Each front corner of our robot's hood has a decorative opening that wraps round the corner. Close it from behind with a dark panel that keeps out rain and hose water.

The side face and the nose face meet at an upright edge, where the surface turns by 47.9°. From that edge the opening runs 116 mm back along the side and 270 mm along the nose. It reaches from 920 to 1138 mm above the ground, but it is a narrow band that turns down at its front end, nowhere over 100 mm wide.

Both faces are 1.5 mm painted steel, flat inside round the opening. No screws may show. There is no load beyond splash and a hand pressing on it. Left and right corners mirror each other; forty panels a year in all.

The panel lies behind two flat faces, so one sheet with one bend follows them both. I bend it by the same 47.9° and glue it to the inside of the hood, which shows no screws and seals the edge.

To leave a band for the glue, the sheet is larger than the opening by about 20 mm all round. One leg is 135 mm long, the other 290 mm, and the height is 260 mm, centred 1,030 mm above the ground. The corners are rounded to 10 mm.

It carries only the push of a hand. That push is away from the hood, so the glue must run close round the opening. No circle over 100 mm fits into the opening, so I take a strip 100 mm long and 100 mm wide, held at its ends, with a hard push of 200 N in the middle: 200 × 100 / 4 = 5,000 Nmm, or about 130 MPa. Aluminium 5052-H32 yields at about 160 MPa, so 1.5 mm of it is enough. It is light on the glue and doesn't rust behind the opening. Black paint makes it dark.

Top and bottom halves are alike. Turned over, the same piece fits the other corner, so one laser program and one bend serve both sides.

The part in FreeCAD (millimetres):

```python
"""Eye plate. The black plate behind the opening in each front corner.

The bend runs along y, which is upright on the robot; y = 0 lies 1030 above the ground.
x runs back along the side from the bend, and z points into the hood.
"""

from math import atan2, cos, degrees, radians, sin, tan
import FreeCAD as App
import Part
from FreeCAD import Vector

T15 = 1.52
HOOD_Y = 578.5
CREASE = ((-858, 1239), (857, 1424))
NOSE_X, CHANNEL_Y = -1110, 300


def polar(origin, length, angle, across=0.0):
    """The point that lies length along a line at angle from origin in xz, and across to its left."""
    c, s = cos(radians(angle)), sin(radians(angle))
    return origin + Vector(length * c - across * s, 0, length * s + across * c)


NOSE_TURN = degrees(atan2(HOOD_Y - CHANNEL_Y, CREASE[0][0] - NOSE_X))
EYE_HALF = 130
BEND_RADIUS = 2

corner = Vector(0, -EYE_HALF, 0)
way = 180 - NOSE_TURN
setback = BEND_RADIUS * tan(radians(NOSE_TURN / 2))
axis = corner + Vector(setback, 0, BEND_RADIUS)

# The underside, from the back end to the far end of the bent leg
a1 = corner + Vector(135, 0, 0)
a2 = corner + Vector(setback, 0, 0)
a_mid = polar(axis, BEND_RADIUS, 270 - NOSE_TURN / 2)
a3 = polar(corner, setback, way)
a4 = polar(corner, 290, way)

# The other face, one thickness away
b1 = a1 - Vector(0, 0, T15)
b2 = a2 - Vector(0, 0, T15)
b_mid = polar(axis, BEND_RADIUS + T15, 270 - NOSE_TURN / 2)
b3 = polar(corner, setback, way, T15)
b4 = polar(corner, 290, way, T15)

profile = Part.Wire([
    Part.LineSegment(a1, a2).toShape(),
    Part.Arc(a2, a_mid, a3).toShape(),
    Part.LineSegment(a3, a4).toShape(),
    Part.LineSegment(a4, b4).toShape(),
    Part.LineSegment(b4, b3).toShape(),
    Part.Arc(b3, b_mid, b2).toShape(),
    Part.LineSegment(b2, b1).toShape(),
    Part.LineSegment(b1, a1).toShape(),
])
plate = Part.Face(profile).extrude(Vector(0, 2 * EYE_HALF, 0))

# Only the four corners of the plate have edges as long as the sheet is thick
corners = [e for e in plate.Edges if abs(e.Length - T15) < 1e-4]
result = plate.makeFillet(10, corners)
Part.show(result)
```
